The rotor of a flywheel is pulled upward by a fixed magnetic pole over its thrust ring. Heights count from the middle of the bearing's lamination stack. The ring is 74 mm across with its top at 30; above it the shaft is 48 mm, and a 240 mm hub begins at 59. The rotor is balanced as one piece and can't be taken apart to fit the pole.

The pole works at a gap of 0.5 mm with at most 2,230 N of pull, most of it steady. It stands on a back iron, 224 mm outside and 194 inside, with its face at 24.4 and eight clearance holes for M6 bolts from below on a 209 mm circle. Magnets on a 150 mm circle end at 24.0 and must not be struck. Nor must the bearing's four coils, which lie inside them within a 130 mm circle and rise to 26.3. A 248 mm bore surrounds everything, in vacuum. 600 pieces a year.

A closed ring can't pass the 74 mm thrust ring or the hub and still reach in close to the shaft, so the pole is made as two halves that slide in from the sides. A whole ring is turned first and then parted by wire. The faces therefore match, and only 0.3 mm is lost at the joint.

Mild steel carries the flux, and since that is mostly steady it needs no laminations.

The pole face lies at 30.5, which sets the gap. Its bore of 54 mm leaves 3 mm to the shaft and flares to 64 mm, so that little flux leaks there. Further out the underside drops to 24.4 and bears on the back iron, 0.4 mm clear of the magnets. A lip 3 mm deep hooks over the iron's rim: it stops each half as it slides in, and centres it. The M6 threads are cut through 20 mm of steel.

The model, in CadQuery:

```python
"""Half pole."""

import cadquery as cq

GAP = 0.5
TARGET_L = 36
THRUST_T = 12
THRUST = TARGET_L / 2 + THRUST_T
STACK_L = 32
BIAS = (18, 22, 8)
BIAS_FACE = STACK_L / 2 + BIAS[2]
IRON_FACE, POLE_LIP = BIAS_FACE + 0.4, (4, 3)  # the back iron stands proud of the magnets, and alone bears the tie bolts
POLE_D, POLE_BORE, POLE_MOUTH, POLE_LAND, POLE_IN, POLE_OUT = 224, 54, 64, 132, THRUST + GAP, THRUST + GAP + 14
POLE_SPLIT = 0.3
TIE_BOLTS = (209, 8, 22.5)

POLE_THROAT = [(POLE_MOUTH / 2, POLE_OUT), (POLE_BORE / 2, POLE_IN + 2), (POLE_BORE / 2, POLE_IN)]  # flared, so that little flux leaks to the shaft

pilot, r, rim = POLE_D / 2, POLE_D / 2 + POLE_LIP[0], IRON_FACE - POLE_LIP[1]
pole = (
    cq.Workplane("XZ")
    .polyline(POLE_THROAT)
    .lineTo(POLE_LAND / 2 - 1.5, POLE_IN)
    .tangentArcPoint((POLE_LAND / 2, POLE_IN - 1.5), relative=False)
    .lineTo(POLE_LAND / 2, IRON_FACE + 0.5)
    .lineTo(POLE_LAND / 2 + 0.5, IRON_FACE)
    .lineTo(pilot - 0.4, IRON_FACE)
    .tangentArcPoint((pilot, IRON_FACE - 0.4), relative=False)
    .lineTo(pilot, rim + 0.5)
    .lineTo(pilot + 0.5, rim)
    .lineTo(r - 0.5, rim)
    .lineTo(r, rim + 0.5)
    .lineTo(r, POLE_OUT - 0.5)
    .lineTo(r - 0.5, POLE_OUT)
    .close()
    .revolve(360, (0, 0, 0), (0, 1, 0))
)

bolt_circle, bolts, start = TIE_BOLTS
tie_holes = (
    cq.Workplane("XY", origin=(0, 0, IRON_FACE))
    .polarArray(bolt_circle / 2, start, 360, bolts)
    .circle(6 / 2)
    .extrude(POLE_OUT - IRON_FACE)
)
half = cq.Workplane("XY", origin=(POLE_SPLIT / 2, 0, 0)).box(2 * r, 4 * r, 2 * POLE_OUT, centered=(False, True, False))

result = pole.cut(tie_holes).intersect(half)
```
